- Keeps rain and dust out between a removable panel and the flat side wall of an electrics housing.
- Datum: the common centre of panel and opening.
- The panel is 1,255 × 290 mm with 6 mm corners. The opening behind it is 1,185 × 220 mm with 20 mm corners.
- Six M6 screws pass between them, at 0 and ±611.5 mm along and ±129 mm up. Tightened, they leave 2 mm between panel and wall.
- The panel comes off for service and goes back on the same gasket.
- −10 to 45 °C, sun and standing water on the lower edge.
- Two go into each machine, 40 a year.

Closed-cell EPDM foam suits this joint: it takes up no water, stands sunlight and recovers after the panel has been off.

The gap is 2 mm, so I take 3 mm foam, which is squeezed by a third. The ring fills the whole 35 mm overlap. That makes it stiff enough to handle as one frame, and puts the screw holes inside the sealing land instead of outside it. The holes are 13 mm, which clears a 12 mm spacer round each M6 screw without pinching the foam.

Outside corners follow the panel at 6 mm and inside corners the opening at 20 mm, so nothing shows and nothing hangs into the opening.

The brief's six screws alone would not seal the joint. With only foam to stop them at 2 mm, they would crush it flat where they stand. Between them, 611.5 mm apart, the flat 3 mm aluminium panel is too limp to squeeze it: at about 30 kPa the 35 mm ring pushes back with 1.05 N/mm, which would bow half the panel's width (I = 145 × 3³ / 12 = 326 mm⁴) by 1.05 × 611.5⁴ / (185 × 70,000 × 326) = 35 mm, and the foam has only 1 mm to give.

So the ring has holes for 24 screws: eleven along each long edge, 122.3 mm apart, and one midway up each short edge, at ±611.5 mm. The bow then falls to 0.28 mm at most, on the short edges, where the screws stand 129 mm apart, even if only the 35 mm strip over the ring (I = 79 mm⁴) resists it. The brief's six are among the 24; I ask the designers of the panel and the wall for the other eighteen. I also ask the wall's designer for an aluminium spacer at each screw, 12 mm across, 2 mm thick and bored 7 mm, glued to the wall so that it stays there when the panel comes off. Without these screws and spacers the joint does not seal.

At 40 a year a cutting die would not pay, so the ring is cut by laser straight from sheet.

The part in OpenSCAD (millimetres):

```openscad
// Panel gasket.

$fn = 96;

BOARD_Y = [1655, 2910];  // the white service panels
BOARD_Z = [785, 1075];
PANEL_LAP = 35;
PANEL_GASKET = 3;
SPACER_HOLE = 13;  // round the 12 mm spacer at each screw
eps = 0.1;

PANEL_PITCH = (BOARD_Y[1] - BOARD_Y[0] - 32) / 10;  // eleven screws along each long edge
PANEL = [BOARD_Y[1] - BOARD_Y[0], BOARD_Z[1] - BOARD_Z[0]];
PANEL_HOLES = [
    for (k = [0:10], side = [-1, 1])
        [-PANEL[0] / 2 + 16 + k * PANEL_PITCH, side * (PANEL[1] / 2 - 16)],
    for (side = [-1, 1])
        [side * (PANEL[0] / 2 - 16), 0]  // one midway up each short edge
];

module rounded_rectangle(size, r) {
    offset(r = r)
        square([size[0] - 2 * r, size[1] - 2 * r], center = true);
}

// Round holes in a sheet.
module punched(d, points) {
    for (p = points)
        translate(p)
            circle(d = d);
}

linear_extrude(height = PANEL_GASKET)
    difference() {
        rounded_rectangle(PANEL, 6);
        rounded_rectangle([PANEL[0] - 2 * PANEL_LAP, PANEL[1] - 2 * PANEL_LAP], 20);
        punched(SPACER_HOLE, PANEL_HOLES);
    }
```
